Four of these legs carry a palletizing robot on its pedestal; we need 1,200 a year. Each stands between a 15 mm floor plate and a 10 mm deck, both mild steel, whose facing surfaces are 1,150 mm apart. Leg centres lie 285 mm from the pedestal's middle in both directions.

In the hardest stop a leg takes 30 kN downward and 5.6 kN sideways at the deck, along the pedestal's diagonal. Treat both ends as held square. The deck may move sideways by 0.5 mm at most.

Keep clear of the deck's central opening, 480 mm in diameter. Floor anchors stand 405 mm from the middle, in line with each leg, and need 40 mm round their centres for a socket. It is dry indoors, but dusty.

Sideways stiffness decides the section. A 100 × 8 square tube would let the deck move about 0.9 mm. At 150 × 8, the second moment is about 14.4 million mm⁴ and the movement 5,600 × 1,150³ / (12 × 210,000 × 14.4 million) = 0.23 mm.

Stress is low: 30 kN on some 4,400 mm² gives 7 MPa. The side load bends each end with 5.6 × 0.575 = 3.2 kN m, about 22 MPa across the corners. S235 is ample and welds readily to both plates.

The outer faces lie 360 mm from the middle, 45 mm short of the anchors. The inner corners stay outside the deck's opening. Stock tube needs only two square saw cuts, 1,150 mm apart, and has no holes.

The model, in build123d:

```python
"""Leg, upright along z. The origin is on the tube's own axis at the floor plate's top, not at the pedestal's middle."""

import math
from build123d import *

PEDESTAL_H = 1200
FLOOR_T = 15
DECK_T = 10
SEAT_T = 25
LEG = 150
LEG_WALL = 8
POST_H = PEDESTAL_H - SEAT_T - DECK_T - FLOOR_T


def joined(arcs):
    """A face from arcs (start, middle, end) and single points, with straight lines between them."""
    edges = []
    for arc, following in zip(arcs, arcs[1:] + arcs[:1]):
        if len(arc) == 3:
            edges.append(Edge.make_three_point_arc(*arc))
        if (following[0] - arc[-1]).length > 1e-6:
            edges.append(Edge.make_line(arc[-1], following[0]))
    face = Face(Wire(edges))
    return face if face.normal_at().Z > 0 else -face


def rounded(corners):
    """A polygon of corners (u, v, radius)."""
    points, arcs = [Vector(u, v) for u, v, _ in corners], []
    for k, (_, _, r) in enumerate(corners):
        p = points[k]
        a, b = (points[k - 1] - p).normalized(), (points[(k + 1) % len(points)] - p).normalized()
        half = math.radians(a.get_angle(b)) / 2
        arcs.append([p + a * (r / math.tan(half)), p + (a + b).normalized() * (r / math.sin(half) - r), p + b * (r / math.tan(half))] if r else [p])
    return joined(arcs)


def oblong(u0, u1, v0, v1, r):
    return rounded([(u0, v0, r), (u1, v0, r), (u1, v1, r), (u0, v1, r)])


def centred(w, h, r, u=0, v=0):
    return oblong(u - w / 2, u + w / 2, v - h / 2, v + h / 2, r)


side = LEG
wall = LEG_WALL
length = POST_H

with BuildPart() as piece:
    extrude(centred(side, side, 2 * wall), length)
    extrude(centred(side - 2 * wall, side - 2 * wall, wall), length, mode=Mode.SUBTRACT)

result = piece.part
```
